Please design the piece behind which a cabinet door's lock cam catches. One sits on each face of a 15 mm divider, and the same piece should serve both: 2,000 a year.

Datum: the divider's face and its front edge.
- Lock axis: 32.5 mm out from the face.
- Cam: 19 mm wide, 2.5 mm thick, its front surface 11 mm behind the front edge. Locked, it lies level and reaches to 4.5 mm from the face. Unlocked, it stands upright or hangs down, and its near edge is 23 mm from the face.
- Divider: two 4.5 mm through holes, 31 mm behind the front edge, 14 mm above and below the lock axis.
- The closed door's back is 3 mm in front of the front edge.

A tug of 150 N on the locked door pulls the cam forward. Boxes and hands pass close by.

The cam needs a firm lip in front of it that it clears once turned. An angle in 2 mm mild steel does this with one bend. The lip reaches 18 mm from the divider, so the level cam overlaps it by 13.5 mm and the upright cam passes with 5 mm to spare. It sits 2 mm in front of the cam, so the lock turns freely.

With 150 N at the lip's very edge, 17 mm from the mid-plane of the foot, the stress in the foot beside the bend is 150 x 17 / 29.3 = 87 N/mm², well under the steel's 235.

The piece is 44 mm high, which leaves 8 mm beyond each hole centre. It is symmetrical about the lock axis, so turning it over suits the other face, and one pair of M4 bolts clamps two strikes back to back. It is laser cut, bent to a 2 mm inside radius, tumbled and zinc plated. The free corners have a 3 mm radius.

The part in OpenSCAD (millimetres):

```openscad
/*
Strike. x = 0 is the divider's face, z = 0 the height of the lock axis.

y runs rearward from the lip's front surface, which sits 7 mm behind the divider's front edge.
*/

$fn = 96;

CLEARANCE_4 = 4.5;
STRIKE_T = 2;
STRIKE_R = 2;
STRIKE_H = 44;
STRIKE_LIP = 18;
STRIKE_L = 34;
STRIKE_CORNER_R = 3;
STRIKE_BOLT_Y = 24;
BOLT_ZS = [-14, 14];

bend = STRIKE_R + STRIKE_T;
eps = 0.01;

function arc(r, from, to) = [
    for (i = [0 : $fn / 4])
        let (a = from + (to - from) * i / ($fn / 4))
            [bend + r * cos(a), bend + r * sin(a)]
];

module profile() {
    polygon(concat(
        [[STRIKE_LIP, 0], [STRIKE_LIP, STRIKE_T]],
        arc(STRIKE_R, 270, 180),
        [[STRIKE_T, STRIKE_L], [0, STRIKE_L]],
        arc(bend, 180, 270)
    ));
}

// Flat outline of one leg, its two far corners rounded.
module outline(length) {
    hull() {
        translate([-eps, -STRIKE_H / 2])
            square([eps, STRIKE_H]);
        for (side = [-1, 1])
            translate([length - STRIKE_CORNER_R, side * (STRIKE_H / 2 - STRIKE_CORNER_R)])
                circle(r = STRIKE_CORNER_R);
    }
}

module strike() {
    intersection() {
        linear_extrude(STRIKE_H + 2 * eps, center = true)
            profile();
        translate([0, STRIKE_L + eps, 0])
            rotate([90, 0, 0])
                linear_extrude(STRIKE_L + 2 * eps)
                    outline(STRIKE_LIP);
        translate([-eps, 0, 0])
            rotate([90, 0, 90])
                linear_extrude(STRIKE_LIP + 2 * eps)
                    outline(STRIKE_L);
    }
}

module bolt_holes() {
    for (z = BOLT_ZS)
        translate([-eps, STRIKE_BOLT_Y, z])
            rotate([0, 90, 0])
                cylinder(h = STRIKE_T + 2 * eps, d = CLEARANCE_4);
}

difference() {
    strike();
    bolt_holes();
}
```
